A robot's elbow gear hangs in one cheek of the arm and needs a holder that also carries its input shaft on two 15×28×7 ball bearings, behind an 18×28×4 seal that keeps the grease in. Measured outward from the cheek's face, which is Ø84.8 with a Ø70 bore, six evenly spaced M4 threads on Ø77 and a Ø4 dowel midway between two of them at 38.5 mm radius, the Ø70 gear starts at −2 mm with a Ø55 recess 2.3 mm deep and twelve M3 screws on Ø62 that stand 7 mm out of it; the shaft's bearing shoulder is at 1 mm, the pulley's toothed body starts at 18 mm and the belt runs at 24 mm. The joint's reaction reaches 57 N m, and we make 300 arms a year.

Everything here is round and concentric, so the holder is turned from 6061 bar, then drilled and tapped.

A Ø84 × 7 mm flange lies on the cheek, and a 2 mm step below it fills the Ø70 bore and centres it. Together they give the M3 screws 9 mm of thread for their 7 mm.

A spigot 1.5 mm high centres the gear in its 2.3 mm recess. The 0.8 mm left over squeezes a 1 mm O-ring and closes the grease room on that side.

The seal and the first bearing share one bore. A rib 2 mm wide separates the bearings, which brings the hub's end to 17 mm, 1 mm short of the pulley's toothed body. The hub is Ø36, with 4 mm of wall round the bearings.

The seats are bored 0.01 mm under 28 mm, so the outer rings are pressed in. Aluminium grows more than steel, here by 28 × 0.0000116 = 0.0003 mm per degree, so the press is gone once the hub is some 30 °C warmer. Even then the rings have little cause to creep, because the belt always pulls them the same way.

The part in CadQuery (millimetres):

```python
"""J3 gear flange."""

import cadquery as cq

FIT = 0.04  # play of a pilot in its bore
LEAD = 0.5  # lead-in of a bore
BREAK = 0.3  # broken outer corners
SEATED = 0.01
BEARING_RIB = 2
REGISTER_H = 1.5

# input shaft bearings
bearing, width, first = 28, 7, 1

# cup gear
od, register, sink = 70, 55, 2
pcd, n, m = 62, 12, 3

# flange
flange_d, flange_t = 84, 7
flange_pcd, flange_n = 77, 6
screw_clearance = 4.5
flange_pin_d = 4

low = -sink
bottom = low - REGISTER_H
rib = first + width
top = first + 2 * width + BEARING_RIB

# radii of the turned profile
seat_r = (bearing - SEATED) / 2
rib_r = (bearing - 3) / 2
boss_r = (bearing + 8) / 2
register_r = (register - FIT) / 2
pilot_r = (od - FIT) / 2
flange_r = flange_d / 2

# The profile runs up the outside and down the inside
profile = [
    (seat_r, bottom + LEAD),
    (seat_r + LEAD, bottom),
    (register_r - BREAK, bottom),
    (register_r, bottom + BREAK),
    (register_r, low),
    (pilot_r - LEAD, low),
    (pilot_r, low + LEAD),
    (pilot_r, 0),
    (flange_r - LEAD, 0),
    (flange_r, LEAD),
    (flange_r, flange_t - BREAK),
    (flange_r - BREAK, flange_t),
    (boss_r, flange_t),
    (boss_r, top - BREAK),
    (boss_r - BREAK, top),
    (seat_r + LEAD, top),
    (seat_r, top - LEAD),
    (seat_r, rib + BEARING_RIB),
    (rib_r + BREAK, rib + BEARING_RIB),
    (rib_r, rib + BEARING_RIB - BREAK),
    (rib_r, rib + BREAK),
    (rib_r + BREAK, rib),
    (seat_r, rib),
]

flange = cq.Workplane("XZ").polyline(profile).close().revolve(360, (0, 0, 0), (0, 1, 0))

flange = (
    flange.copyWorkplane(cq.Workplane("XY", origin=(0, 0, flange_t)))
    # flange screws
    .polarArray(flange_pcd / 2, 30, 360, flange_n)
    .hole(screw_clearance)
    # flange dowel, on -x
    .pushPoints([(-flange_pcd / 2, 0)])
    .hole(flange_pin_d)
    # gear screws, tapped through
    .polarArray(pcd / 2, 0, 360, n)
    .hole(m)
)

result = flange
```
